This part roofs the front half of a cleaning robot and carries its controls. Datum: drive axle's middle on the floor; x across, y ahead, z up.

- Supports at z 230.5: screw posts (±49, 43) and (±49, 150); plain props (±176, 42) and (±144, 113).
- Bumper opening: radius 218, z 234 to 240; it moves 5 back and 3 sideways.
- Lid: seam at y 36, top at z 241. Two hinges of 0.5 N m, screws at x ±121 and ±139, y 48 and 80, seats at z 226.
- Lidar: 66 opening at (0, 82); screws (±38, 62) and (±38, 102), seats at z 228.6.
- Stop button, 19 thread, at (0, 170); two keys, 16 across, at (±41, 180), their board at z 227 to 228.6 on screws (±54, 167) and (±24, 187).
- A light strip shines up, radius 194.5 about (0, 8), 96 wide.
- A loose trim panel, 120 wide and 2.5 thick, lies flush from y 20 forward. Four magnets in it, 6 across and reaching down to z 236, hold it on the heads of the post screws.
- Splashes must drain, into a drip tray above the middle of the main board: its basin spans x ±63 and y 22 to 126, with its rim at z 220.5. 2,000 a year.

So many seats at different heights call for one moulding. PC-ABS is tough enough for a top that people lean on, and takes thread-forming screws.

The top is 2.5 mm thick. Its raised rim has a radius of 203.7 mm about a point 8 mm ahead of the axle, so it stays 6.3 mm behind the bumper's edge, which moves 5 mm. Below, a flange runs out to radius 217, 1 mm short of that edge, and closes the rest of the gap from beneath.

The screw posts all lie within 49 mm of the centre line, but the wings reach out to 200. Ribs therefore cross each wing above the props and rest there. Others tie the hinge bosses to them: 0.5 N m over screw rows 32 mm apart pulls with 16 N.

The trim panel lies in a sunk seat with a 2 mm floor. A 6 mm hole at its rear drains it, and lets a thin rod push the panel out. The rear edge is open, and undercut for the lid's heel.

The model, in build123d:

```python
"""Front cover."""

import math
from build123d import *

DRAFT = 1
PIN_DRAFT = 0.6
SKIN = 2.5
SEAM_GAP = 0.5
LID_TOP = 241
GUTTER = 231
LID_SEAM = 36
BUMPER_MOUTH_R = 218
COVER_Y, COVER_R = 8, 203.7
CONSOLE_HALF, CONSOLE_BACK = 60, 20
LIDAR_Y = 82
STOP_Y, KEYS, KEY_D = 170, [(-41, 180), (41, 180)], 16
LIGHT_R, LIGHT_HALF = 194.5, 48
HINGE_Y = 30
HINGE_Z = 235
HINGE_X = 130
BASE_ROWS = (18, 50)
COVER_PROPS = [(176, 42), (144, 113)]
POST_TOP = GUTTER - 0.5
COVER_POSTS = [(-49, 43), (49, 43), (-49, 150), (49, 150)]
LIDAR_SCREWS, KEY_BOARD_SCREWS = [(-38, 62), (38, 62), (-38, 102), (38, 102)], [(-54, 167), (54, 167), (-24, 187), (24, 187)]
KEY_BOARD_Z = 227
SIDE = Plane.YZ
SUB = Mode.SUBTRACT


def both(points):
    """The points and their mirror images across the centre line."""
    return [(side * x, y) for x, y in points for side in (-1, 1)]


def poly(points, r=0):
    face = Face(Wire.make_polygon([(x, y, 0) for x, y in points]))
    face = face if face.normal_at().Z > 0 else Face(Wire.make_polygon([(x, y, 0) for x, y in points[::-1]]))
    return face.fillet_2d(r, face.vertices()) if r else face


def rect(x0, x1, y0, y1, r=0):
    return poly([(x0, y0), (x1, y0), (x1, y1), (x0, y1)], r)


def disc(d, at=(0, 0)):
    return Face(Wire.make_circle(d / 2, Plane((*at, 0))))


def discs(d, points):
    return [disc(d, p) for p in points]


def prisms(sketch, z0, z1, taper=0, on=Plane.XY):
    """Each face of the sketch from height z0 to z1, narrowing by the taper."""
    out, root = [], on.offset(z0)
    for face in [f for s in (sketch if isinstance(sketch, list) else [sketch]) for f in s.faces()]:
        body = Solid.extrude(root * face, on.z_dir * (z1 - z0))
        if taper:
            sides = [f for f in body.faces() if abs(f.normal_at().dot(on.z_dir)) < 0.5]
            body = body.draft(sides, Plane(root.origin, z_dir=on.z_dir * math.copysign(1, z1 - z0)), taper)
        out.append(body)
    return out


def prism(sketch, z0, z1, taper=0, on=Plane.XY):
    return prisms(sketch, z0, z1, taper, on)[0]


def pad(sketch, z0, z1, taper=0, on=Plane.XY):
    add(prisms(sketch, z0, z1, taper, on))


def cut(sketch, z0, z1, taper=0, on=Plane.XY):
    add(prisms(sketch, z0, z1, taper, on), mode=SUB)


def keep(sketch, z0, z1, taper=0, on=Plane.XY):
    add(prism(sketch, z0, z1, taper, on), mode=Mode.INTERSECT)


def bosses(points, root, tip, screw, bottom=None, on=Plane.XY):
    """Bosses for thread-forming screws, with pilot holes from the tip down to bottom."""
    pad(discs(2 * screw + 0.6, points), tip, root, -DRAFT, on)
    cut(discs(round(0.8 * screw + 0.1, 1), points), tip, root if bottom is None else bottom, PIN_DRAFT, on)


UNDER = LID_TOP - SKIN


def console_outline(grow=0):
    return rect(-CONSOLE_HALF - grow, CONSOLE_HALF + grow, CONSOLE_BACK - grow, 260, 10 + grow) & disc(2 * (COVER_R - 3.2 + grow), (0, COVER_Y))


def hinge_holes(rows):
    return both([(9, y) for y in rows])


def hinge_screws(rows):
    return both([(HINGE_X + x, HINGE_Y + y) for x, y in hinge_holes(rows)])


def cover_edge():
    """The cover's rear edge as (y, z), cut back under the top for the lid's heel."""
    return [(LID_SEAM + SEAM_GAP, LID_TOP - 0.8), (LID_SEAM + 3.2, UNDER - 2), (LID_SEAM + 3.5, 220)]


def light_strip(lap=0):
    return (disc(2 * (LIGHT_R + lap) + 3, (0, COVER_Y)) - disc(2 * (LIGHT_R - lap) - 3, (0, COVER_Y))) & rect(-LIGHT_HALF - lap, LIGHT_HALF + lap, 100, 300)


floor = UNDER - 2
with BuildPart() as cover:
    pad(disc(2 * COVER_R, (0, COVER_Y)), GUTTER - SKIN, LID_TOP, 2)
    fillet(cover.edges().group_by(Axis.Z)[-1], 1.2)
    pad(disc(2 * (BUMPER_MOUTH_R - 1)), GUTTER - SKIN, GUTTER)
    cut(disc(2 * (COVER_R - 2.2), (0, COVER_Y)), GUTTER - SKIN, UNDER, 2)
    keep(poly([(300, 220), (300, 250), (LID_SEAM + SEAM_GAP, 250), *cover_edge()]), -300, 300, on=SIDE)
    # ribs run across each wing to its rim, over a prop, and others tie the hinge's bosses to them
    (_, back), (_, front) = COVER_PROPS
    pad([rect(side * CONSOLE_HALF, side * math.sqrt((COVER_R - 1.4) ** 2 - (y - COVER_Y) ** 2), y - 0.85, y + 0.85) for side in (-1, 1) for y in (back, front)], UNDER, POST_TOP, PIN_DRAFT)
    pad([rect(x - 0.75, x + 0.75, back, 150) for x in (-100, 100)] + [rect(x - 0.75, x + 0.75, back, front) for x, _ in hinge_screws(BASE_ROWS[:1])], UNDER, UNDER - 6, DRAFT)
    bosses(both(COVER_PROPS), UNDER, POST_TOP, 2.9)
    # the trim panel's seat, with sunk screw seats and holes for lidar, stop button and keys
    pad(console_outline(1.8), floor, LID_TOP - 0.1)
    cut(console_outline(0.3), LID_TOP, UNDER)
    pad(discs(12, COVER_POSTS), floor, POST_TOP, DRAFT)
    cut(discs(8.4, COVER_POSTS), UNDER, GUTTER + 2, DRAFT)
    pad(discs(KEY_D + 6.6, KEYS), floor, KEY_BOARD_Z + 2.55, DRAFT)
    cut(discs(KEY_D + 2.6, KEYS), KEY_BOARD_Z, floor, DRAFT)
    cut(discs(4, COVER_POSTS) + [disc(66, (0, LIDAR_Y)), disc(19.4, (0, STOP_Y))] + discs(KEY_D + 0.6, KEYS), LID_TOP, GUTTER - 1)
    cut([light_strip(), disc(6, (0, CONSOLE_BACK + 6))], LID_TOP, floor - 0.1)  # the round hole drains the seat into the drip tray, and the trim panel is pushed out through it
    bosses(LIDAR_SCREWS + KEY_BOARD_SCREWS, floor, KEY_BOARD_Z + 1.6, 2.9, floor + 0.6)
    bosses(hinge_screws(BASE_ROWS), UNDER, HINGE_Z - 9, 2.9)

result = cover.part
```
